- The wrist cuff of a right-hand air-driven glove. It anchors the glove and carries its air box and the root of the thumb's drive.
- Must close on wrists of 165 to 190 mm, one-handed.
- Datum: middle of the cuff's top; y toward the elbow, depth down the side.
- Air box: 60 x 32 mm, centred at y = 8, its base sewn to the cuff. Its two screws, with 4.2 mm heads, go in from inside the cuff at x = ±15, y = 0.
- Thumb collar: on the thumb's side at y = 8, 17 mm down, its foot 18 mm wide and reaching 13 mm forward at a slope of 18 degrees. It pushes back with up to 11 N.
- The thumb's root folds at y = -8, 22 mm down. Ahead of that, nothing stiff may hold it.
- The front edge joins the glove's back.
- 30,000 a year.

One hand has to close it on any wrist in the range, so it is a wrap: a strip of 1.5 mm cloth, 241 mm long and 48 mm wide. At 190 mm it still overlaps by about 46 mm, with the cloth's thickness counted. The outside is loop cloth all round, so a hook fastening holds wherever it lands.

The thumb's side is cut back from the front edge by 16 mm, to the line where the thumb's root folds. The cut starts below the upper bend and runs on under the wrist, so the top keeps its full width at the front edge, for the seam to the glove's back. Behind it 32 mm of cloth is left, enough for the whole foot of the thumb collar.

Two 5 mm holes let the screws' heads and the driver through to the air box. The outline, notch and holes come from one die. The strip is then shaped round a wrist form.

The model, in build123d:

```python
"""Cuff R. Its outside is loop cloth all round, so the hook tape at its end holds wherever it lands."""

import math
from build123d import *

CLOTH = 1.5  # cloth-faced neoprene
THUMB_ROOT, THUMB_DROOP = (29, -17), 18  # along and up the cuff's side, and slope; in the empty glove the thumb lies under the index finger
SPREAD_PITCH = 34
CUFF_W, CUFF_H, CUFF_Y = 60, 34, (-3, 45)
DRIVER_HOLE = 5  # under each screw of the manifold
CUFF_R, CUFF_START, CUFF_END = (6, 7), 18, -5.5  # upper and lower bends, inner end across, outer end up: it closes on wrists of 150 to 210
HOOK_TAPE = 1
MANIFOLD_Y = 29
MANIFOLD_SCREW = (15, -8)
TAN = lambda degrees: math.tan(math.radians(degrees))


def runs(corners):
    """A strip along corners (x, z, radius): for each straight its start, heading and length, and the angle and radius of the bend that follows."""
    points = [Vector(x, z) for x, z, _ in corners]
    ways = [(b - a).normalized() for a, b in zip(points, points[1:])]
    angles = [0, *(math.degrees(math.atan2(a.cross(b).Z, a.dot(b))) for a, b in zip(ways, ways[1:])), 0]
    backs = [corner[2] * TAN(abs(angle) / 2) for corner, angle in zip(corners, angles)]
    return [(points[k] + way * backs[k], way, (points[k + 1] - points[k]).length - backs[k] - backs[k + 1], angles[k + 1], corners[k + 1][2]) for k, way in enumerate(ways)]


def strip_section(corners, thick):
    """The section of a bent strip, in the XZ plane."""
    parts = runs(corners)
    with BuildSketch(Plane.XZ) as section:
        with BuildLine():
            ends = []
            for side in (thick / 2, -thick / 2):
                starts = [start + Vector(-way.Y, way.X) * side for start, way, *_ in parts]
                for k, (_, way, run, angle, _) in enumerate(parts):
                    Line(starts[k], starts[k] + way * run)
                    if angle:
                        TangentArc(starts[k] + way * run, starts[k + 1], tangent=way)
                ends.append((starts[0], starts[-1] + way * run))
            for a, b in zip(*ends):
                Line(a, b)
        make_face()
    return section.sketch


MANIFOLD_SCREWS = [(way * MANIFOLD_SCREW[0], MANIFOLD_SCREW[1]) for way in (-1, 1)]
CUFF_X, CUFF_LOW = (CUFF_W - CLOTH) / 2, CLOTH / 2 - CUFF_H
CUFF_LAYER = CLOTH + HOOK_TAPE
CUFF_PATH = [(CUFF_START, CUFF_LOW + CUFF_LAYER, 0), (-CUFF_X, CUFF_LOW + CUFF_LAYER, CUFF_R[1]), (-CUFF_X, -CLOTH / 2, CUFF_R[0]), (CUFF_X, -CLOTH / 2, CUFF_R[0]),
             (CUFF_X, CUFF_LOW, CUFF_R[1] + CUFF_LAYER), (-CUFF_X - CUFF_LAYER, CUFF_LOW, CUFF_R[1] + CUFF_LAYER), (-CUFF_X - CUFF_LAYER, CUFF_END, 0)]
CUFF_HOLES = [(x, MANIFOLD_Y + y - sum(CUFF_Y) / 2) for x, y in MANIFOLD_SCREWS]
THUMB_CREASE = Vector(THUMB_ROOT) - Vector(SPREAD_PITCH / 2, 0).rotate(Axis.Z, THUMB_DROOP)
CUFF_NOTCH = (CUFF_X - CUFF_R[1] - CUFF_LAYER, THUMB_CREASE.X - sum(CUFF_Y) / 2, -CLOTH / 2 - CUFF_R[0])  # its inner, rear and upper edges
hand = "R"

with BuildPart() as cuff:
    extrude(strip_section(CUFF_PATH, CLOTH), amount=(CUFF_Y[1] - CUFF_Y[0]) / 2, both=True)
    with Locations(*CUFF_HOLES):
        Cylinder(DRIVER_HOLE / 2, 3 * CLOTH, mode=Mode.SUBTRACT)
    with Locations(CUFF_NOTCH):
        Box(CUFF_W, CUFF_W, CUFF_H, align=(Align.MIN, Align.MAX, Align.MAX), mode=Mode.SUBTRACT)
    if hand == "L":
        mirror(about=Plane.YZ, mode=Mode.REPLACE)

result = cuff.part
```
